When our robot base drives into a kerb, its wheels push with up to 260 N, about 71 mm above the floor. The plastic skirt there can't take that. Please design the piece behind it that leads the push into the base plate. We need 2,000 a year, for front and rear.

Measured from the robot's vertical axis and the floor: the plate is steel, its rim at radius 217.5 mm, from 100 to 106 mm high, unbroken to 67 degrees either side of straight ahead. The skirt's inner face is at radius 221 mm, from 66 mm up, and spans 55 degrees each side. Three skirt lugs, 14 mm wide and 2.5 mm thick, lie against the plate's underside. They run straight back, at 0 and 155 mm to each side. Castors swivel 82 mm to each side and 152 mm ahead of the axis; their 75 mm wheels trail by 20 mm. Indoor use, wet floors.

Only 3.5 mm lies between rim and skirt, so this is a band: 3 mm S235, laser cut flat, rolled to the rim's radius and welded to it. The skirt bends 0.5 mm and then rests on steel.

The push acts 29 mm below the plate. If 60 mm of band beside the middle notch shares it, the stress is 260 x 29 / 90 = 84 MPa, well under the 235 MPa yield.

The band reaches down to 68 mm. At that height a swivelling castor wheel sweeps out to about radius 215 mm; at 60 mm it would sweep to 223 mm and strike the band. The upper edge is flush with the plate's top.

Three notches let the lugs through. They are 30 mm long, because the outer lugs cross the band at about 45 degrees, and reach 1.5 mm below the lugs. The band spans 60 degrees each side, so it backs the whole skirt. It is powder coated after welding, against the wet.

CAD program (OpenSCAD, mm):

```openscad
// Skirt guard. Rolled band, stitch-welded to the base plate's rim and flush with its top; it takes a kerb's push off the skirt.

$fn = 360;
eps = 0.01;

DRUM_R = 224;
LUG_R = 208;
END_LUGS = [-48, 0, 48];
// steel band 0.5 behind each end skirt, notched for its lugs
GUARD_T = 3;
GUARD_Z = 68;
GUARD_HALF = 60;
GUARD_NOTCH = [30, 10];
CASTOR_H = 100;
BASE_R = 217.5;
BASE_T = 6;
BASE_Z = CASTOR_H;
BASE_TOP = BASE_Z + BASE_T;

GUARD_R = BASE_R + GUARD_T / 2;
GUARD_NOTCHES = [for (a = END_LUGS) asin(LUG_R * sin(a) / GUARD_R)];

// A profile of (radius, height), swept round the axis from bearing -half to +half.
module arc_body(half) {
    rotate([0, 0, -90 - half])
        rotate_extrude(angle = 2 * half)
            children();
}

module band(inner, outer, low, high) {
    translate([inner, low])
        square([outer - inner, high - low]);
}

module notch() {
    arc_body(GUARD_NOTCH[0] / 2 / GUARD_R * 180 / PI)
        band(BASE_R - 1, DRUM_R, BASE_TOP - GUARD_NOTCH[1], BASE_TOP + eps);
}

module guard() {
    difference() {
        arc_body(GUARD_HALF)
            band(BASE_R, BASE_R + GUARD_T, GUARD_Z, BASE_TOP);
        for (a = GUARD_NOTCHES)
            rotate([0, 0, a])
                notch();
    }
}

guard();
```
